As a toy robot rises, a crank on its torso pushes a slider that opens both arms, and this pin joins the two. Take x from the middle of the crank. The ABS crank is 2.5 mm thick there and has a 1.48 mm hole through it, which widens to 2 mm over the last 0.25 mm at each face. On each side the acetal slider has an upright channel 1.6 to 1.7 mm wide, which reaches from x = 1.6 to a closed end at x = 4.2. The pin travels up and down in the channels by 3.5 mm as the crank turns through 80°. If a child holds the arms back, it must pass up to 50 N, half to each side, until a clutch slips. It runs indoors with a little grease, and 100,000 are needed a year.

Fifty newtons on so thin a pin calls for steel. It is made from cold-heading wire, cut and pressed to shape, which wastes almost nothing at this volume.

The diameter is 1.5 mm: 0.02 mm tight in the 1.48 mm hole, and 0.1 to 0.2 mm free in the channels. A moulded hole can vary by as much as that 0.02 mm, so a plain pin may come loose and creep sideways. The middle 2 mm therefore has a straight knurl, rolled up to 1.55 mm, which still bites by 0.05 mm in a hole that has come out at 1.5 mm. Each side carries 25 N at about x = 2.8, which is 1.8 mm from where the hole begins to grip, at x = 1.0. That gives 25 × 1.8 / 0.331 = 136 MPa, well within the steel's strength.

The length is 8 mm. Centred in the crank, the ends stand at x = 4.0, so they use 2.4 mm of each channel and stay 0.2 mm off its closed end. A pin that touched there would rub and could push the slider sideways. Both ends are chamfered by 0.15 mm, so the pin can go in either way round.

CAD program (build123d, mm):

```python
"""Crank pin, drawn along z from one end; the middle of the crank, x = 0 in the brief, is at z = 4."""

from functools import cache
from build123d import *

PIN, AXLE = 1.5, 2.0
KNURL_L, KNURL_RISE, RIDGES = 2, 0.05, 16  # the rise is on the diameter
KNURLED_PINS = {"Ankle shaft": (AXLE, 40), "Nose shaft": (AXLE, 26), "Cowl shaft": (PIN, 16), "Worm wheel pin": (PIN, 18), "Step gear pin": (PIN, 12), "Crank pin": (PIN, 8), "Post pin": (PIN, 9), "Castor pin": (PIN, 7), "Castor axle": (1, 3.4), "Knuckle pin": (PIN, 5), "Lever pin": (PIN, 4)}


def spot(axis, u, v, along):
    return Vector({"x": (along, u, v), "y": (u, along, v), "z": (u, v, along)}[axis])


def lathe(axis, at, profile):
    """A profile of (radius, along) revolved about the axis."""
    face = Face(Wire.make_polygon([spot(axis, at[0] + r, at[1], along) for r, along in profile]))
    return Solid.revolve(face, 360, Axis(spot(axis, *at, 0), spot(axis, 0, 0, 1)))


def join(*shapes):
    add(list(shapes))


def dowel_profile(d, length):
    r, end = d / 2, d / 10
    return [(0, length), (r - end, length), (r, length - end), (r, end), (r - end, 0), (0, 0)]


def knurl(d, middle):
    """Straight ridges round the pin, which grip the crank; their feet lie inside the pin."""
    start, radii = middle - KNURL_L / 2, ((d + KNURL_RISE) / 2, (d - KNURL_RISE) / 2)
    points = [(Rot(0, 0, 180 * k / RIDGES) * Pos(radii[k % 2], 0, start)).position for k in range(2 * RIDGES)]
    return Solid.extrude(Face(Wire.make_polygon(points)), spot("z", 0, 0, KNURL_L))


@cache
def make_dowel(d, length):
    with BuildPart() as dowel:
        join(lathe("z", (0, 0), dowel_profile(d, length)), knurl(d, length / 2))
    return dowel.part


result = make_dowel(*KNURLED_PINS['Crank pin'])
```
